- Plain bearing for the drive and roller shafts of a pool robot, wetted by pool water and never greased.
- Shaft: 8 mm, ground stainless steel.
- Housing: a plastic boss, 19 across. From its outer face the bore is 13 across and straight for 5 mm, then tapers 1° a side to a total depth of 16 mm.
- A turning gear or pulley faces it, 2.3 mm out from the boss. The bush must keep the two apart.
- Load up to 100 N across the shaft at 126 rpm; lighter at 194 rpm. Both directions.
- Must stay put without screws.
- 120,000 a year.

Acetal runs on wet steel without grease and takes up little water, which suits a bearing that can't be serviced. It is moulded in one shot.

Draft would make a long bore touch at one end only. So the middle 13 mm is straight, at 8.2 mm, and both ends flare by 1°. On that length 100 N gives about 1 MPa, at a sliding speed of 0.05 m/s for the loaded shaft.

The outside follows the housing: straight for 5 mm next to the flange, then tapered. It is 0.08 mm larger than the bore, a light press. The flange is 18 mm across and 2 mm thick. It stops the bush on the boss and leaves 0.3 mm to the turning piece, which in turn shuts the bush in. A chamfer in the flange's mouth guides the shaft.

The part in CadQuery (millimetres):

```python
"""Shaft bush. z runs outward from its inner end; the boss's outer face lies at z = 16."""

import math
import cadquery as cq

DRAFT = 1.0
LAND = 6.5  # the bore is straight for this length to each side of its middle
SHAFT_D = 8
BUSH_D, BUSH_L, BUSH_FLANGE = 13, 16, 2


def tan(degrees):
    return math.tan(math.radians(degrees))


def turned(profile):
    """A profile (r, z) revolved about z."""
    return cq.Workplane("XZ").polyline(profile).close().revolve(360, (0, 0), (0, 1))


def flared(r, z0, z1, waist):
    """The side of a moulded bore: straight for a land each side of the waist, then opening."""
    levels = [z0, *(z for z in (waist - LAND, waist + LAND) if z0 < z < z1), z1]
    return [(r + max(0, abs(z - waist) - LAND) * tan(DRAFT), z) for z in levels]


def lead_in(z, d, way=1):
    """The chamfer at a bore's mouth."""
    return turned([(0, z), (d / 2 + 0.5, z), (d / 2 - 1.1, z + 1.6 * way), (0, z + 1.6 * way)])


seat, end = BUSH_D / 2 + 0.04, BUSH_L + BUSH_FLANGE
bush = (
    turned([
        (0, 0),
        (seat - 0.7, 0),
        (seat - (BUSH_L - 5.8) * tan(DRAFT), 0.8),
        (seat, BUSH_L - 5),
        (seat, BUSH_L),
        (9, BUSH_L),
        (8.95, end),
        (0, end),
    ])
    .cut(turned([(0, 0), *flared(SHAFT_D / 2 + 0.1, 0, end, end / 2), (0, end)]))
    .cut(lead_in(end, SHAFT_D, -1))
)

result = bush
```
